Inside a lamp's head, something must carry the lampholder on the centre line. The datum is on the head's vertical axis, at the height of its tilt axis.

- The housing is 0.8 mm steel. Inside it is a cone of 23.7 mm radius at the datum, widening downward at 13.5 degrees to the axis.
- Two M3 × 5 screws with 0.5 mm washers come in from outside, opposite each other and square to the wall, 7.5 mm below the datum. Nothing inside can be held with a spanner.
- The holder is porcelain, 28 mm across. Its top sits 11 mm above the datum, and it hangs on an M10×1 threaded tube. An 18 mm lock washer and a nut tighten from above.
- The part goes in from below with the holder on it, through a 54 mm opening.
- It carries 63 g of holder and bulb, and the twist of changing bulbs, next to a hot 60 W bulb.
- One per lamp, 3,000 lamps a year.

Heat rules out plastic, and the screws need a thread that holds itself, so I bend a bridge from 3 mm DC01 steel and tap its legs M3. After washer, wall and a small gap, the 5 mm screws still fill the full 3 mm of thread.

The legs lean 13.5 degrees to follow the cone, with 0.35 mm of air so that the bridge slides in. They are 8 mm wide and end in a half round 4 mm beyond the screws. That keeps the whole part about 52 mm wide, and it passes the 54 mm opening.

The web lies from 11 to 14 mm above the datum. At its middle it widens to an 18 mm eye, a full seat for the lock washer, with a 10.5 mm hole for the threaded tube.

The blank is laser cut and bent twice at 3 mm inside radius. The holes are drilled and tapped afterwards in a jig, and the part is zinc plated.

The part in OpenSCAD (millimetres):

```openscad
/* Holder strap. It bridges the neck from inside and carries the lampholder; each leg is tapped M3. */

$fn = 96;

SHEET = 0.8;
PLATE = 3;       // the strap's thickness
STRAP_BEND = 3;  // its inside bend radius
NIPPLE_HOLE = 10.5;
WAIST_R = 21.3;
WAIST_Z = 10;
CONE_ANGLE = 13.5;
STRAP_SCREW_D = 3;
STRAP_SCREW_Z = -7.5;
STRAP_Z = 14;
STRAP_W = 8;
STRAP_EYE = 18;
STRAP_INSET = 0.35;
eps = 0.01;

// The inside radius of the neck's cone.
function cone_r(z) = WAIST_R + (WAIST_Z - z) * tan(CONE_ANGLE);

function inside(z) = [cone_r(z) - (STRAP_INSET + PLATE) / cos(CONE_ANGLE), z];

corner = inside(STRAP_Z - PLATE);
end = inside(STRAP_SCREW_Z - STRAP_W);
outer_end = end + PLATE * [cos(CONE_ANGLE), sin(CONE_ANGLE)];

// both faces of the strap bend about this point
bend_centre = corner - STRAP_BEND * [tan((90 - CONE_ANGLE) / 2), 1];
bend_steps = 24;

// places children on the neck's outside at each screw, x down the leg and z outwards
module strap_seats() {
    for (side = [0, 1])
        mirror([side, 0, 0])
            translate([
                cone_r(STRAP_SCREW_Z) + SHEET * cos(CONE_ANGLE),
                0,
                STRAP_SCREW_Z + SHEET * sin(CONE_ANGLE)
            ])
                rotate([0, 90 - CONE_ANGLE, 0])
                    children();
}

// the area under one face of the strap, from foot to foot
module under_face(r, foot) {
    half = concat([foot], [
        for (i = [0 : bend_steps])
            let (a = CONE_ANGLE + (90 - CONE_ANGLE) * i / bend_steps)
                bend_centre + r * [cos(a), sin(a)]
    ]);
    hull()
        for (side = [1, -1])
            polygon([for (p = half) [side * p[0], p[1]]]);
}

module side_profile() {
    difference() {
        under_face(STRAP_BEND + PLATE, outer_end);
        under_face(STRAP_BEND, end);
    }
}

// strap with the eye for the nipple, seen from above
module plan_profile() {
    offset(r = -PLATE / 2)
        offset(delta = PLATE / 2) {
            square([2 * outer_end[0] + 2, STRAP_W], center = true);
            circle(d = STRAP_EYE);
        }
}

module leg_end() {
    difference() {
        translate([0, -STRAP_W / 2 - eps])
            square([STRAP_W, STRAP_W + 2 * eps]);
        circle(d = STRAP_W);
    }
}

module strap() {
    difference() {
        intersection() {
            rotate([90, 0, 0])
                linear_extrude(height = STRAP_EYE + 2, center = true)
                    side_profile();
            translate([0, 0, end[1] - 1])
                linear_extrude(height = STRAP_Z - end[1] + 2)
                    plan_profile();
        }

        // round leg ends and screw holes
        strap_seats()
            translate([0, 0, -2 * PLATE])
                linear_extrude(height = 2 * PLATE) {
                    leg_end();
                    circle(d = STRAP_SCREW_D);
                }

        // nipple hole
        translate([0, 0, STRAP_Z - PLATE - eps])
            cylinder(d = NIPPLE_HOLE, h = PLATE + 2 * eps);
    }
}

strap();
```
